A 3.8 kg battery pack, 124 x 200 mm at its base, is strapped into a bent steel tray in a mobile robot. Something has to lie between pack and tray, so that the pack neither rattles nor rests on screw heads.

- The tray's flat floor is 122 mm wide and runs from y = -98 to y = +100. Beyond its sides and its front edge the metal curves up with a 2 mm inside radius.
- The side walls stand 126 mm apart.
- Four M5 button heads stand on the floor at (±45, 28) and (±45, 76). They are 9.5 mm across and 2.75 mm high.
- The pack slides in from the rear, so the piece must stay put.
- Dry, indoors. 300 a year.

The pack has only 1 mm of play to each wall, so on the bare floor its lower edges would ride up on the 2 mm bend radii. A 4 mm mat lifts it clear of them. It also leaves 1.25 mm over the screw heads, and the pack's 37 N spread over the mat hardly compresses it.

EPDM sheet grips the pack and damps rattle. A steel-rule die cuts outline and holes in one stroke, and such a die is cheap enough for a few hundred pieces.

At 120 x 192 mm the mat lies wholly on the flat floor, 1 mm from the bends at the sides and 2 mm at the front. The 12 mm holes clear the heads by 1.25 mm all round. It is plain enough to be bonded down, so the pack can't drag it along.

CAD program (FreeCAD, mm):

```python
"""Battery mat."""

import FreeCAD as App
import Part
from FreeCAD import Vector

BATTERY, BATTERY_Y = (124, 200, 70), 64  # the pack's size, and its middle's y in the robot, where TRAY_SCREWS are measured too
TRAY_SCREWS = [(x, y) for x in (-45, 45) for y in (92, 140)]
MAT, MAT_R, MAT_T, MAT_HOLE = (BATTERY[0] - 4, BATTERY[1] - 8), 5, 4, 12


def holes(shape, points, diameter):
    """Round openings through the shape in hand."""
    return shape.cut([Part.makeCylinder(diameter / 2, MAT_T + 2, Vector(x, y, -1)) for x, y in points])


MAT_HOLES = [(x, y - BATTERY_Y) for x, y in TRAY_SCREWS]

mat = Part.makeBox(MAT[0], MAT[1], MAT_T, Vector(-MAT[0] / 2, -MAT[1] / 2, 0))
corners = [e for e in mat.Edges if e.BoundBox.ZLength > MAT_T / 2]
mat = mat.makeFillet(MAT_R, corners)
mat = holes(mat, MAT_HOLES, MAT_HOLE)

result = mat
Part.show(result)
```
